Background: an encoder with its own bearings is turned by a motor shaft. The two shaft ends face each other 4.0 apart, and this part links them.
- Motor end 16 across, encoder end 10. Each has a slot across it, 4 wide and 3.8 deep, and the two slots stand at right angles.
- The axes may lie 0.1 apart, and the gap changes by a few tenths with heat and stacking.
- No rotational play: the fastest start takes 28 N mm.
- Two leaf springs are available, one per slot. Each is a bridge of strip 3 wide, 9.3 long over its feet and 2.0 high when fitted, and presses with 15 N.
- 4000 rpm, 90 °C, greased.
- 20,000 a year, so scatter from part to part must not matter.

Crossed slots and offset axes suit an Oldham disc: one tongue on each face, at right angles. PPSU keeps its stiffness at 90 °C and slides well on greased steel. Moulding gives the shape in one shot, parted in the middle of the disc.

The disc is 16 across and 2.8 thick, which leaves 0.6 at each side for heat and stacking. The tongues are 3.8 high and enter their slots by 3.2.

A moulded tongue can't fit a slot without play, so I don't ask it to. Each is 0.2 narrower than its slot and has one square flank without draft; the leaf spring presses that flank home. In the 10 mm shaft the flank bears about 4.3 to either side of the middle, so it lifts only near 15 × 4.3 = 65 N mm, over twice the 28 required.

The spring's pocket is 9.6 long inside but only 8 at its mouth, so its lips hold the feet in. Two millimetres of plastic back it up.

The part in OpenSCAD (millimetres):

```openscad
// Encoder coupling. Oldham disc: a tongue on each face, at right angles. One flank of each is square and bears on its slot; the other is free, and has a pocket for a leaf spring.

$fn = 96;
eps = 0.01;

EDGE = 0.3;
TAIL_D = 16;
DRIVE_SLOT = 4;
COUPLING_T = 2.8;
TONGUE_L = 12;
TONGUE_H = 3.8;
TONGUE_PLAY = 0.2;
TONGUE_TAPER = 1;
LEAF_FLOOR = 0.8;
LEAF_ROOM = 9.6;
LEAF_MOUTH = 8;
LEAF_LIP = 1.1;

TONGUES = [[0, 0, 0], [180, 0, 90]];

flank = -DRIVE_SLOT / 2;
free = DRIVE_SLOT / 2 - TONGUE_PLAY;
lean = TONGUE_H * tan(TONGUE_TAPER);

// Across the tongue: square flank, tapered free flank, both chamfered at the top.
module tongue_section() {
    polygon([
        [flank, -eps],
        [free, -eps],
        [free, 0],
        [free - lean + EDGE * sin(TONGUE_TAPER), TONGUE_H - EDGE * cos(TONGUE_TAPER)],
        [free - lean - EDGE, TONGUE_H],
        [flank + EDGE, TONGUE_H],
        [flank, TONGUE_H - EDGE]
    ]);
}

// Along the tongue: both ends tapered.
module tongue_side() {
    end = TONGUE_L / 2;
    polygon([
        [-end, -eps],
        [end, -eps],
        [end, 0],
        [end - lean, TONGUE_H],
        [-end + lean, TONGUE_H],
        [-end, 0]
    ]);
}

module leaf_pocket() {
    translate([0, -LEAF_ROOM / 2])
        square([free - LEAF_LIP, LEAF_ROOM]);
    translate([0, -LEAF_MOUTH / 2])
        square([DRIVE_SLOT, LEAF_MOUTH]);
}

module tongue() {
    difference() {
        intersection() {
            rotate([90, 0, 0])
                linear_extrude(TONGUE_L + 2, center = true)
                    tongue_section();
            rotate([90, 0, 90])
                linear_extrude(2 * DRIVE_SLOT, center = true)
                    tongue_side();
        }
        translate([0, 0, LEAF_FLOOR])
            linear_extrude(TONGUE_H - LEAF_FLOOR + eps)
                leaf_pocket();
    }
}

union() {
    cylinder(d = TAIL_D, h = COUPLING_T, center = true);
    for (turn = TONGUES)
        rotate([turn.x, 0, 0])
            rotate([0, 0, turn.z])
                translate([0, 0, COUPLING_T / 2])
                    tongue();
}
```
